- One of two shafts that carry an air slide's tool plate and keep it from turning; 2,400 a year.
- Datum: the shaft's front end.
- Front: stands in a plate seat 12.73 mm across and 2.5 mm deep. A 1/4-20 screw through the plate reaches 12.5 mm past the datum.
- Runs in two sealed 1/2 in ball bushings for class L shafting (12.675 to 12.687 mm), centres 56 mm apart. Fully out, the nearer centre is 103.9 mm behind the datum.
- Rear: a clamp collar, 10.3 mm wide, has its front face at 185.1 mm. It can be moved forward.
- The rear end is pushed through the bushings' seals at assembly.
- Load: 22 N across, 13.4 mm ahead of the datum; 1.05 kN along the shaft when the collar stops.
- 5 million cycles, 76.2 mm out and back, in workshop dust.

Balls rolling on the same lines for millions of strokes need a hard surface. Strength is a lesser matter: 22 N at 117 mm bends the shaft to only 13 MPa. C45 takes induction hardening, which leaves the core tough.

The order of work follows from that. The bar is faced and tapped while soft, then hardened, then ground centreless and polished to 12.687 mm. Centreless grinding wants one diameter from end to end, so there are no steps or collar grooves, and the collar can clamp anywhere.

The front thread is 16 mm deep in a 20 mm hole, so the screw clamps before it bottoms. The stop's blow puts 1,050 / 20.5 = 51 MPa in that screw. The front edge has a 0.5 mm chamfer to enter its seat. The rear edge is rounded to 0.8 mm so that it doesn't cut the seals. At 209.6 mm long, the shaft runs 14 mm past the collar.

The part in CadQuery (millimetres):

```python
"""Guide shaft. Origin: the tapped front end."""

import cadquery as cq

INCH = 25.4
LEAD = 0.5  # lead-in chamfers
UNC_QUARTER_D, UNC_QUARTER_DRILL = INCH / 4, 5.1
SHAFT_L = 8.25 * INCH
SHAFT_END_R = 0.8
SHAFT_THREAD_L, SHAFT_DRILL_L = 16, 20
GROUND_D = 0.4995 * INCH  # class L linear shafting, 0.4990 to 0.4995 in, for the ball bushings

shaft = (
    cq.Workplane("XY")
    .circle(GROUND_D / 2)
    .extrude(SHAFT_L)
    .faces("<Z").edges().chamfer(LEAD)
    .faces(">Z").edges().fillet(SHAFT_END_R)
    .faces("<Z").workplane(origin=(0, 0, 0)).hole(UNC_QUARTER_DRILL, SHAFT_DRILL_L)
    .faces("<Z").workplane(origin=(0, 0, 0)).hole(UNC_QUARTER_D, SHAFT_THREAD_L)
)

result = shaft
```
